- Holds a robot's cable bundle still, so that it flexes only between its fixed points.
- The bundle is 19.6 mm across and lies in a slit rubber block with an 18 mm bore. The block is 24 mm wide, 25 mm high when free and 12 mm long. It needs about 1 mm of squeeze to grip.
- The block rests on a flat metal face, the datum. Two M4 threads in this face lie 41 mm apart, centred on the block.
- Pull along or across the bundle: up to 50 N.
- Fitted and removed from above with a hex key, often in a narrow housing.
- Dry inside, but stored down to -20 °C.
- Five in each robot, 15,000 a year.

A hat-shaped strap does the whole job: it surrounds the rubber on three sides, and its feet take the screws. I cut a 12 mm strip from 1.5 mm DC01, bend it four times and zinc plate it. Laser and press brake need no tool of their own, and mild steel takes the tight 1 mm inside bends.

Inside, the strap is 24 mm wide and 24 mm high. The free block is 25 mm high, so tightening the screws until the feet touch gives exactly 1 mm of squeeze. The fitter has nothing to judge.

Each foot is 12 mm long, with a 4.5 mm hole 7 mm from the upright. A 7 mm screw head then clears the bend by 2.5 mm. Beyond the hole 2.75 mm of metal remains. The whole strap is 51 mm long, short enough for a narrow housing.

CAD program (OpenSCAD, mm):

```openscad
// Harness bracket.

$fn = 96;

CLAMP_W = 24;
CLAMP_H = 24;
CLAMP_T = 1.5;
CLAMP_B = 12;
CLAMP_FOOT = 12;
BEND = 1;        // inner radius of the bends
CLEAR_4 = 4.5;

width = CLAMP_W;
height = CLAMP_H;
edge = width / 2 + CLAMP_T + CLAMP_FOOT;

eps = 0.01;
margin = 5;      // room beyond the strap's ends for the profile's trimmed corners

// The area below the strap's skin, t above its inner face.
module below(t) {
    convex = BEND + t;
    concave = BEND + CLAMP_T - t;

    offset(r = convex) offset(delta = -convex)
        offset(r = -concave) offset(delta = concave)
            union() {
                translate([-width / 2 - t, -margin])
                    square([width + 2 * t, height + t + margin]);
                translate([-edge - margin, -margin])
                    square([2 * (edge + margin), t + margin]);
            }
}

module strap_profile() {
    intersection() {
        difference() {
            below(CLAMP_T);
            below(0);
        }
        translate([-edge, -1])
            square([2 * edge, height + CLAMP_T + 2]);
    }
}

module clamp_holes(width) {
    for (s = [1, -1])
        translate([s * (width / 2 + CLAMP_T + CLAMP_FOOT / 2 + 1), 0, -eps])
            cylinder(d = CLEAR_4, h = CLAMP_T + 2 * eps);
}

difference() {
    rotate([90, 0, 0])
        linear_extrude(height = CLAMP_B, center = true)
            strap_profile();
    clamp_holes(width);
}
```
